A wafer chuck rides on two crossed slides, Y (±60 mm) below and X (±10 mm) above. This part joins them. Origin: the chuck's axis, at the top of the Y guide blocks.

- Four Y blocks, 27 mm wide, at x ±40, y -24 and 12. Each has M3 taps 20 x 15 mm apart, 3.5 mm deep.
- Two X rails, 80 x 9 mm, at y ±42, z 7; M3 at x ±10 and ±30. Their blocks, 20 mm wide, run 2 mm above the rails' undersides.
- Ball-nut bracket: foot 42 x 12 mm at (-85, 15), z 7; M4 at ±16.
- X drive's feet, z 8, y 25 to 67, x 41 to 94 and -69 to -53: M4 at x 47, 75, -58; 3 mm dowels at x 61, -65.5; all at y 29.5 and 62.5.
- Buffers meet it at y 0 and 50, x -90 and -80, z 3.
- M3 for small parts: (80, 17), (88, 17), (57, -38.5), (57, -24.5), (70, -3), (90, -3).
- Stall: 560 N at the nut.
- 300 yearly.

The two slides must stay square to each other, so one plate carries the seats of both. It is milled from 6061-T6 and anodised. The top seats and dowel holes are cut in one holding.

- **Shoulders:** blocks, rails and nut bracket lie in seats 1 mm deep. One rail's blocks bear on a shoulder at x = -53.5. The other pair has 1 mm of room each side, so an error in rail spacing does not strain the guides.
- **Thickness:** 9 mm. Less the seat below and a 3 mm counterbore, 5 mm stays under each M3 head. The heads must be sunk, because the X blocks pass 1 mm above the plate.
- **Tab:** it reaches out to x = -106 under the nut bracket. Its edges at y 0 and 50 are the stop faces, so the buffers push directly below the screw.
- **Wing:** it runs to x = -70 and carries the X drive's far foot.
- **Window:** 44 x 40 mm where nothing is mounted, which saves about 42 g of moving mass.

The part in CadQuery (millimetres):

```python
"""Y carriage. z = 0 is the plate's underside, 1 mm below the top of the Y blocks: add 1 to the brief's heights."""

import cadquery as cq

AXIS_X = -10  # the chuck's axis in the machine's x, in which Y_SCREW_X is given too
THREAD = {2.5: (0.45, 2.9, 5, 5.6), 3: (0.5, 3.4, 6.2, 6.72), 4: (0.7, 4.5, 8, 8.96)}
DOWEL_TIGHT = 2.98
BEAM_Y = 66
CHUCK_Y = BEAM_Y + 100  # the chuck's axis at mid travel, in the machine's y
X_TRAVEL = 10  # each way, to the buffers
GUIDE = {
    12: dict(rail_h=8, length=195, holes=8, pitch=25, sink=4.5, block=(34.7, 27), apart=36, height=13, gap=3, screws=(15, 20), tap=3.5),
    9: dict(rail_h=6.5, length=80, holes=4, pitch=20, sink=3.5, block=(28.9, 20), apart=29.5, height=10, gap=2, screws=(10, 15), tap=3),
}
RAIL_SEAT, RAIL_ROOM = 1, 1  # rails, one rail's blocks and the nut bracket each lie against one shoulder of a seat
Y_GAUGE, X_GAUGE, Y_GUIDE_Y = 80, 84, -6
Y_BLOCK_SINK = 3
DECK_T = 9
DECK_X, DECK_Y, DECK_WING_X, DECK_WINDOW = (-58, 93), (-52, 68), -70, (44, 40)
SLIDE_L, SLIDE_XS, LUG_T = 50, (-37, 25), 12  # what runs between the buffers in Y and in X, and its lug for the ball nut
LEG_Y = (25, 31)
NUT_BRACKET_Y = 15
Y_SCREW_X = -95
X_SCREW_Y = 46
BUFFER_L = 6
X_SPAN = SLIDE_XS[1] - SLIDE_XS[0] + 2 * (X_TRAVEL + BUFFER_L)
MOTOR_W = 42
FLOOR_PITCH = 33
SUPPORT_T = 10
FLAG_T = 1
Y_SENSORS_AT = (98, CHUCK_Y + 17)
X_SENSORS_AT = (57, -LEG_Y[1] - FLAG_T / 2)
CLAMP_PITCH = 20
DECK_CLAMP = (80, -3)


def row(count, pitch, middle=0):
    return [middle + (k - (count - 1) / 2) * pitch for k in range(count)]


def pair(pitch, middle=0):
    return row(2, pitch, middle)


def grid(us, vs):
    return [(u, v) for u in us for v in vs]


def shifted(points, by):
    return [(u + by[0], v + by[1]) for u, v in points]


def rail_holes(size):
    return row(GUIDE[size]["holes"], GUIDE[size]["pitch"])


NUT_BRACKET_AT, NUT_BRACKET_HOLES = (Y_SCREW_X - AXIS_X, NUT_BRACKET_Y), grid(pair(32), [0])
BRACKET_HOLES, BRACKET_DOWELS = grid((6, 34), pair(FLOOR_PITCH)), grid([20], pair(FLOOR_PITCH))
SUPPORT_HOLES, SUPPORT_DOWELS = grid([-SUPPORT_T / 2], pair(FLOOR_PITCH)), grid([-12.5], pair(FLOOR_PITCH))
X_DRIVE_ON_DECK = (SLIDE_XS[1] + X_TRAVEL + BUFFER_L, X_SCREW_Y)
along, across = GUIDE[12]["screws"]
Y_BLOCK_HOLES = [
    hole
    for centre in grid(pair(Y_GAUGE), pair(GUIDE[12]["apart"], Y_GUIDE_Y))
    for hole in shifted(grid(pair(across), pair(along)), centre)
]
Y_FLAG_HOLES = grid((80, 88), [Y_SENSORS_AT[1] - CHUCK_Y])
X_SENSOR_RAIL_HOLES = grid([0], pair(14))
CLAMP_HOLES = grid(pair(CLAMP_PITCH), [0])


def drive_holes(span):
    return BRACKET_HOLES + shifted(SUPPORT_HOLES, (-span, 0))


def drive_dowels(span):
    return BRACKET_DOWELS + shifted(SUPPORT_DOWELS, (-span, 0))


def pad(size, zs, at=(0, 0), radius=1):
    """A block between two heights, with rounded upright edges."""
    return (
        cq.Workplane("XY", origin=(at[0], at[1], zs[0]))
        .rect(*size)
        .extrude(zs[1] - zs[0])
        .edges("|Z")
        .fillet(radius)
    )


(x0, x1), (y0, y1), (nut_x, nut_y) = DECK_X, DECK_Y, NUT_BRACKET_AT
tab, seats, wide = nut_x - MOTOR_W / 2, (DECK_T - RAIL_SEAT, DECK_T), GUIDE[12]["block"][1]

# outline, as (x, y, corner radius)
corners = [
    (x0, y0, 3),
    (x1, y0, 3),
    (x1, y1, 2),
    (DECK_WING_X, y1, 2),
    (DECK_WING_X, SLIDE_L, 5.5),
    (tab, SLIDE_L, 0),
    (tab, 0, 3),
    (x0, 0, 5.5),
]
deck = cq.Workplane("XY").polyline([(x, y) for x, y, _ in corners]).close().extrude(DECK_T)
for x, y, radius in corners:
    if radius:
        deck = deck.edges(cq.selectors.NearestToPointSelector((x, y, DECK_T / 2))).fillet(radius)

deck = deck.cut(pad(DECK_WINDOW, (0, DECK_T), radius=6))

# seats for the Y blocks, below
for x, room in zip(pair(Y_GAUGE), (0, RAIL_ROOM)):
    seat = cq.Workplane("XY", origin=(x - wide / 2 - room, y0, 0)).box(
        wide + room + RAIL_ROOM, y1 - y0, RAIL_SEAT, centered=False
    )
    deck = deck.cut(seat)

# seats for the X rails and the nut bracket, above
for y in pair(X_GAUGE):
    deck = deck.cut(pad((GUIDE[9]["length"] + 6, 9 + RAIL_ROOM), seats, (0, y + RAIL_ROOM / 2), 2.5))
deck = deck.cut(pad((MOTOR_W + 6, LUG_T + RAIL_ROOM), seats, (nut_x, nut_y + RAIL_ROOM / 2), 2.5))

# holes, all from the top
top = cq.Workplane("XY", origin=(0, 0, DECK_T))
tapped = shifted(drive_holes(X_SPAN), X_DRIVE_ON_DECK) + shifted(NUT_BRACKET_HOLES, NUT_BRACKET_AT)
dowels = shifted(drive_dowels(X_SPAN), X_DRIVE_ON_DECK)
small = (
    grid(rail_holes(9), pair(X_GAUGE))
    + Y_FLAG_HOLES
    + shifted(X_SENSOR_RAIL_HOLES, X_SENSORS_AT)
    + shifted(CLAMP_HOLES, DECK_CLAMP)
)
deck = (
    deck.copyWorkplane(top)
    .pushPoints(Y_BLOCK_HOLES)
    .cboreHole(THREAD[3][1], THREAD[3][2], Y_BLOCK_SINK)
    .copyWorkplane(top)
    .pushPoints(tapped)
    .hole(4)
    .copyWorkplane(top)
    .pushPoints(dowels)
    .hole(DOWEL_TIGHT)
    .copyWorkplane(top)
    .pushPoints(small)
    .hole(3)
)

result = deck
```
